Design the upstream half of an inline check valve for dry, high purity gas at 207 bar. Distances run downstream from the line gasket's sealing plane.

- Line end: 1/4 male face seal, 9/16-18 UNF-2A, bead on 7.85 mm and 0.4 mm proud, nose 11.7 mm to 3.1 and 12.2 mm to 4.8, bore 4.6 mm. The nut needs 15.7 mm.
- Poppet, 10.8 mm across: closes on a flat at 17.6, with rubber on an 8.8 mm circle and steel out to 7.0 mm bringing 1.26 kN. It lifts 1.3 mm.
- Its spring: a disc 17.8 mm across and 0.2 mm thick, upstream side at 20.8, free inside 16 mm. The rim must hold against 2 N downstream.
- Outlet half, 316L: meets yours permanently at 23.5, bore 19 mm, outside 21.7 mm, with a 20.45 mm spigot 0.4 mm long, its tip at 23.5.

Fitters use a 22.22 mm spanner. We need 10,000 a year.

The outlet half is 316L, so this half is too, and the two can be welded without filler. It is turned from 22.22 mm hexagon bar, which brings the spanner flats ready drawn.

Seat, spring shoulder and socket are bored in one chucking, because the depth between seat and shoulder sets the spring's preload. The seat is flat from 5.6 mm outward. The poppet's steel bears on 13.9 mm² of it, at 91 MPa against a yield of 170 MPa.

The spring lies in an 18 mm socket. Six stakes, pushed from a ledge just above, reach 0.3 mm over its rim, so no loose ring is needed.

At the joint a 20.5 mm recess centres the other half with 0.05 mm of play. The wall there is 1.35 mm. Lengthwise, 5.9 kN of end force over 86 mm² gives 68 MPa. Round the wall, 207 bar would give 157 MPa in a long tube, close to the yield of 170 MPa. But this ring is short, and the thicker wall upstream shares its load: from seat to joint the gas pulls with 1.05 kN on the 14.3 mm² of each side, a mean of 74 MPa, where a factor of 1.5 on yield allows 113 MPa. A lip 0.2 mm high outside feeds the weld. The thread runs out into a 12.1 mm neck with a 0.5 mm radius at the body.

The model, in FreeCAD:

```python
"""Inlet body."""

import math
import FreeCAD as App
import Part
from FreeCAD import Vector

LENGTH = 45.7
END_L = 15.7
THREAD_D = 14.29
THREAD_END = 12.2
BEAD_D, BEAD_W, BEAD_H = 7.85, 1.6, 0.4
TIP_D, TIP_L, TIP_CHAMFER = 11.7, 3.1, 0.4
NOSE_D, NOSE_L = 12.2, 4.8
NECK_D, NECK_R = 12.1, 0.5
MOUTH_D = 5.4
BORE_D, MOUTH_L = 4.6, 1.5  # the mouth tapers into the bore
HEX_AF, HEX_L, HEX_BEVEL = 22.22, 6.3, 15
BARREL_D = 21.7
SEAM_Z = 23.5
WELD_W, WELD_H = 2.0, 0.2  # a turned lip that the weld melts
RIPPLES, RIPPLE_BOW, RIPPLE_R = 180, 0.3, 0.05  # one for each pulse of the arc
EDGE = 0.2
BOSS_Z = 3.2
SPRING_T = 0.2  # 0.6 N/mm; the poppet's rubber lip holds the hub back by 0.4 mm, so 0.24 N of preload: it cracks at 0.04 bar
SEAT_Z, SEAT_CHAMFER = 17.6, 0.5
CHAMBER_D, SOCKET_D = 16.0, 18.0
STAKES, STAKE_W, STAKE_L, STAKE_H = 6, 1.5, 0.4, 0.25
ROOT_D = 19.0
STEP_D = 20.5
STEP_L = 0.4
SHOULDER_Z = SEAT_Z + BOSS_Z
INLET_L = SEAM_Z + STEP_L
INLET_LEDGE_Z = SHOULDER_Z + SPRING_T + 2 * STAKE_H
HEX_CORNER_D = HEX_AF / math.cos(math.radians(30))

ORIGIN = Vector(0, 0, 0)
AXIS = Vector(0, 0, 1)


def polyline(*points):
    """Straight edges of a half section, through (radius, z) points."""
    return Part.makePolygon([Vector(r, 0, z) for r, z in points]).Edges


def arc(*points):
    """An arc of a half section, through three (radius, z) points."""
    return Part.Arc(*[Vector(r, 0, z) for r, z in points]).toShape()


def turned(edges):
    """The solid of revolution of a closed half section."""
    return Part.Face(Part.Wire(edges)).revolve(ORIGIN, AXIS, 360)


def body_half(seam_z):
    """What both halves share: the male end, the barrel, the weld lip and the bore."""
    bead_in = (BEAD_D / 2 - BEAD_W / 2, BEAD_H)
    bead_out = (BEAD_D / 2 + BEAD_W / 2, BEAD_H)
    neck_start = (NECK_D / 2, END_L - NECK_R)
    neck_end = (NECK_D / 2 + NECK_R, END_L)
    neck_mid = (NECK_D / 2 + NECK_R * (1 - math.sqrt(0.5)), END_L - NECK_R * (1 - math.sqrt(0.5)))
    lip_start = (BARREL_D / 2, seam_z - WELD_W / 2)
    lip_end = (BARREL_D / 2, seam_z + WELD_W / 2)

    edges = [arc(bead_in, (BEAD_D / 2, 0), bead_out)]
    edges += polyline(
        bead_out,
        (TIP_D / 2 - TIP_CHAMFER, BEAD_H),
        (TIP_D / 2, BEAD_H + TIP_CHAMFER),
        (TIP_D / 2, TIP_L),
        (NOSE_D / 2, TIP_L + (NOSE_D - TIP_D) / 2),
        (NOSE_D / 2, NOSE_L),
        (THREAD_D / 2, NOSE_L + (THREAD_D - NOSE_D) / 2),
        (THREAD_D / 2, THREAD_END - (THREAD_D - NECK_D) / 2),
        (NECK_D / 2, THREAD_END),
        neck_start)
    edges.append(arc(neck_start, neck_mid, neck_end))
    edges += polyline(neck_end, (BARREL_D / 2, END_L), lip_start)
    edges.append(arc(lip_start, (BARREL_D / 2 + WELD_H, seam_z), lip_end))
    edges += polyline(lip_end, (BORE_D / 2, seam_z + WELD_W / 2), (BORE_D / 2, MOUTH_L), (MOUTH_D / 2, BEAD_H), bead_in)
    return turned(edges)


def socket_and_joint(shoulder_z, ledge_z, seam_z, step_d, face_z):
    """A half's room from the chamber outward: the disc's socket, the ledge for the stakes, the root and the stepped weld face."""
    return [(CHAMBER_D / 2, shoulder_z), (SOCKET_D / 2, shoulder_z), (SOCKET_D / 2, ledge_z), (ROOT_D / 2, ledge_z),
            (ROOT_D / 2, seam_z), (step_d / 2, seam_z), (step_d / 2, face_z - EDGE / 2), (step_d / 2 + EDGE / 2, face_z),
            (BARREL_D, face_z), (BORE_D / 2, LENGTH)]


def inlet_blank():
    # Hexagon with bevelled corners
    corners = [Vector(HEX_CORNER_D / 2 * math.cos(math.radians(60 * i)),
                      HEX_CORNER_D / 2 * math.sin(math.radians(60 * i)), END_L) for i in range(6)]
    hexagon = Part.Face(Part.makePolygon(corners + corners[:1])).extrude(Vector(0, 0, HEX_L))
    # The bevels run on past the corners, out to a radius of HEX_AF
    bevel = HEX_AF / 2 * math.tan(math.radians(HEX_BEVEL))
    bevels = turned(polyline(
        (CHAMBER_D / 2, END_L), (HEX_AF / 2, END_L), (HEX_AF, END_L + bevel),
        (HEX_AF, END_L + HEX_L - bevel), (HEX_AF / 2, END_L + HEX_L),
        (CHAMBER_D / 2, END_L + HEX_L), (CHAMBER_D / 2, END_L)))
    # Turned so that the seam meets a flat and splits no bevel
    hexagon = hexagon.common(bevels.rotated(ORIGIN, AXIS, 30))
    body = hexagon.fuse(body_half(SEAM_Z))

    # Flat seat, chamber, and the socket for the spring
    seat_edge = (BORE_D / 2, SEAT_Z - SEAT_CHAMFER)
    fillet_start = (CHAMBER_D / 2 - NECK_R, SEAT_Z)
    fillet_end = (CHAMBER_D / 2, SEAT_Z + NECK_R)
    fillet_mid = (CHAMBER_D / 2 - NECK_R * (1 - math.sqrt(0.5)), SEAT_Z + NECK_R * (1 - math.sqrt(0.5)))
    edges = polyline(seat_edge, (BORE_D / 2 + SEAT_CHAMFER, SEAT_Z), fillet_start)
    edges.append(arc(fillet_start, fillet_mid, fillet_end))
    edges += polyline(fillet_end, *socket_and_joint(SHOULDER_Z, INLET_LEDGE_Z, SEAM_Z, STEP_D, INLET_L), seat_edge)
    return body.cut(turned(edges)).removeSplitter()


blank = inlet_blank()
ledge_z = INLET_LEDGE_Z

toe_r = BARREL_D / 2 + 1.2 * RIPPLE_R  # a ripple fades out toward the bead's edges
middle = Vector(BARREL_D / 2 + WELD_H, RIPPLE_BOW, SEAM_Z)
crescent = Part.Arc(Vector(toe_r, 0, SEAM_Z - WELD_W / 2), middle, Vector(toe_r, 0, SEAM_Z + WELD_W / 2)).toShape()
triangle = [middle + Vector(-RIPPLE_R * math.cos(math.radians(a)), -RIPPLE_R * math.sin(math.radians(a)), 0)
            for a in (0, 120, 240)]
ripple = Part.Wire([crescent]).makePipeShell([Part.makePolygon(triangle + triangle[:1])], True, False)

stake = Part.makeBox(2 * STAKE_L, STAKE_W, STAKE_H,
                     Vector(SOCKET_D / 2 - STAKE_L, -STAKE_W / 2, ledge_z - 2 * STAKE_H))
stakes = [stake.rotated(ORIGIN, AXIS, i * 360 / STAKES) for i in range(STAKES)]
dents = [s.translated(Vector(0, 0, STAKE_H)) for s in stakes]
body = blank.fuse(stakes).cut(dents).removeSplitter()
body = body.cut([ripple.rotated(ORIGIN, AXIS, i * 360 / RIPPLES) for i in range(RIPPLES)])

result = body
Part.show(result)
```
